A pet appliance has two push buttons on its front panel, both the same piece, so 200,000 a year. Each passes a finger's push to a small switch on a board behind the panel and comes back by itself.

Take the face of the panel's mounting boss as z = 0, with z towards the user, and the button's axis as x = y = 0. The boss is 4.8 mm across, stands at y = −24 and takes a 2.2 mm screw from behind. The panel's outer face is at z = 9.5. The hole through it is 13.6 mm across at the front and 13.8 mm behind, from z = 5.5 to 8.

The switch is 6 × 6 mm. Its plunger ends at z = −1.4 and travels 0.25 mm. The board's face is at z = −6.5. The button must not touch the plunger at rest. Indoor use, with damp fingers.

The return movement can come from the piece itself, which saves a spring. One ABS moulding joins a 13 mm cap to a flat arm, 5 wide and 1.2 mm thick, screwed down 24 mm from the cap's axis.

A stem inside the hollow cap ends at z = −0.95, so it leaves 0.45 mm to the plunger. With the switch's 0.25 mm the cap moves 0.7 mm. Over the arm's 14 mm of free length that takes about 0.4 N and bends it to roughly 7 MPa, low for ABS.

The cap tilts by up to 2.7° as it goes in, which shifts its top by nearly 0.5 mm. With its 1° draft it has about as much room all round in the panel's hole, so it may just touch at the end of the stroke; a sample must show that it does not stick. It stands 0.6 mm proud, with a 0.8 mm radius on the edge. The bore is 10 mm wide, which leaves a 1.5 mm wall.

The model, in CadQuery:

```python
"""Button. Cap on a flex arm; Z points out of the fascia, from the face of its boss."""

import math
import cadquery as cq

WALL = 2.5
DRAFT = 1
FINE = 0.6
BASE_H = 138
FLOOR_Z = 6
BASE_R = BASE_H / 2
SPLIT_Z = FLOOR_Z + BASE_R
CROWN = 10
STRIP_T = 1.5
BUTTON_D = 13
BUTTON_ARM = 24
BOARD_T = 1.6
FRONT_AT = (32, 7.6, SPLIT_Z)
UP = (0, 0, 1)
DOWN = (0, 0, -1)


def tan(a):
    return math.tan(math.radians(a))


def post(at, way, d, length, draft=FINE):
    """A round boss or core pin, d across at its start, that narrows along way."""
    return cq.Workplane(
        obj=cq.Solid.makeCone(d / 2, d / 2 - length * tan(draft), length, cq.Vector(*at), cq.Vector(*way))
    )


STRIP_Y = STRIP_T - CROWN
FASCIA_IN = STRIP_Y + WALL
BUTTON_Y = FASCIA_IN + 5.5
SWITCH_H = 5.1
SWITCH_GAP = 0.45
STEM_END = FRONT_AT[1] - BOARD_T - SWITCH_H - SWITCH_GAP

top = BUTTON_Y + CROWN + 0.6
result = (
    cq.Workplane("XY")
    .circle(BUTTON_D / 2)
    .extrude(-1.2)
    .union(cq.Workplane("XY").center(0, -BUTTON_ARM / 2).rect(5, BUTTON_ARM).extrude(-1.2))
    .union(cq.Workplane("XY").center(0, -BUTTON_ARM).circle(3.5).extrude(-1.2))
    .cut(cq.Workplane("XY").center(0, -BUTTON_ARM).circle(1.25).extrude(-1.2))
    .union(post((0, 0, 0), UP, BUTTON_D, top, DRAFT))
    .faces(">Z")
    .edges()
    .fillet(0.8)
    .cut(post((0, 0, -1.2), UP, BUTTON_D - 3, top - 0.4, DRAFT))
    .union(post((0, 0, top - 1), DOWN, 2.8, top - 1 + STEM_END - BUTTON_Y))  # stem
)
```
